We need the piece that joins a gear's output to the next link of a robot arm, 800 a year. Measure from the gear's output face, plus toward the link.

Gear side: a locating bore of 65 mm, 2 mm deep, and sixteen M4 screws on a 77 mm circle, the first at 11.25°. In the middle a 22 mm nose spins at about 3,000 rpm and ends at +2. A 22 × 28 × 4 seal from −1.5 to +2.5 runs on it and keeps grease out of the cable passage.

Link side: a flat web at +10 in an 88 mm bore that must be watertight. Twelve M5 screws on a 56 mm circle, the first at 15°, reach 8 mm past the web's face; a 4 mm dowel is on that circle at 0°. The web has a 42 mm hole.

A cable tube, 20 mm outside and 18 mm inside, ends at +8 and turns with this piece. A rubber guard ring of 24 mm, 3 mm thick, protects the cables in front of it.

Peak torque is 204 N m, with about 120 N m of tilt.

Two screw circles meet in 10 mm of thickness, and the M5 threads are cut in the piece itself. At peak torque each M5 joint must hold 204 / (0.028 × 12) = 607 N by friction, so preload must be high. That decides 7075 over a softer alloy. It is turned, then drilled and tapped.

A 64.96 mm rim, 1.5 mm deep, centres it in the gear; its 87.92 mm outside centres the link and has an O-ring groove. The link's web must lie flat, so the M4 heads sink 4.3 mm into counterbores, leaving 5.7 mm under them.

The middle is one stepped bore: 28 mm for the seal, then 20.05 mm, in which the tube is bonded against a shoulder. Beyond it a 27 mm boss stands 1 mm proud inside the web's hole. Its 24 mm recess, 2 mm deep, holds the guard ring.

CAD program (CadQuery, mm):

```python
"""Output flange 25. z points to the link; the gear's output face, from which the brief measures, is at z = 34."""

import math
import cadquery as cq

SLIP = 0.04  # comes off a spigot or running pin
BOND = 0.05  # play of a bonded seat
LEAD_IN = 0.5
GROOVE_DEPTH = 1.15
GROOVE_W = 2
CLEARANCE = {2.5: 2.9, 3: 3.4, 4: 4.5, 5: 5.5, 6: 6.6, 8: 9}
HEAD = {2: 3.8, 2.5: 4.5, 3: 5.5, 4: 7, 5: 8.5, 6: 10, 8: 13}  # ISO 4762
TUBE_BORE = 18
TUBE_D = 20
FLANGE_GROOVE = 2.5
GEAR_PILOT = 1.5
CAM_SEAL_D = 28
SEAL_W = 4
TUBE_SEAT = 5.5
GUARD_D = 24
GUARD_SEAT = 2
GUARD_BOSS = 27
DOWEL = 4

screw = 4
out_z = 34
out_pcd = 77
cup_d = 61  # inside the flexspline
flange_d = 88
flange_t = 10
link_pcd = 56
link_screw = 5
link_count = 12

flange_z = out_z + flange_t
seal_z = out_z - GEAR_PILOT
tube_top = seal_z + SEAL_W + TUBE_SEAT
boss_z = tube_top + 1 + GUARD_SEAT


def chamfered(corners):
    """The points of an outline of (r, z) corners; a third number breaks that corner."""
    points = []
    for before, corner, after in zip([corners[-1], *corners], corners, [*corners[1:], corners[0]]):
        if len(corner) == 2:
            points.append(corner)
            continue
        for other in (before, after):
            share = corner[2] / math.dist(corner[:2], other[:2])
            points.append(tuple(a + (b - a) * share for a, b in zip(corner[:2], other[:2])))
    return points


def turn(corners):
    """Revolves an outline of (r, z) corners about z."""
    return cq.Workplane("XZ").polyline(chamfered(corners)).close().revolve(360, (0, 0), (0, 1))


def ring(bore, d, z0, z1):
    return [(bore / 2, z0), (d / 2, z0), (d / 2, z1), (bore / 2, z1)]


def groove(bore, z):
    """The O-ring's groove in a pilot that goes into that bore."""
    return ring(bore - 2 * GROOVE_DEPTH, bore + 1, z - GROOVE_W / 2, z + GROOVE_W / 2)


pilot, seat, seal = (cup_d + 4 - SLIP) / 2, (TUBE_D + BOND) / 2, CAM_SEAL_D / 2
outline = [
    (GUARD_D / 2, boss_z, 0.3), (GUARD_BOSS / 2, boss_z, LEAD_IN), (GUARD_BOSS / 2, flange_z), (flange_d / 2 - SLIP, flange_z, LEAD_IN),
    (flange_d / 2 - SLIP, out_z, 0.3), (pilot, out_z), (pilot, seal_z, 0.3), (seal, seal_z, LEAD_IN), (seal, seal_z + SEAL_W),
    (seat, seal_z + SEAL_W, LEAD_IN), (seat, tube_top), (TUBE_BORE / 2, tube_top), (TUBE_BORE / 2, boss_z - GUARD_SEAT), (GUARD_D / 2, boss_z - GUARD_SEAT),
]

result = (
    turn(outline)
    .cut(turn(groove(flange_d, out_z + FLANGE_GROOVE)))
    .copyWorkplane(cq.Workplane("XY", origin=(0, 0, flange_z)))
    # output screws
    .polarArray(out_pcd / 2, 11.25, 360, 16)
    .cboreHole(CLEARANCE[screw], HEAD[screw] + 0.5, screw + 0.3)
    # link screws
    .polarArray(link_pcd / 2, 180 / link_count, 360, link_count)
    .hole(link_screw)
    # link dowel
    .pushPoints([(link_pcd / 2, 0)])
    .hole(DOWEL - 0.02)
)
```
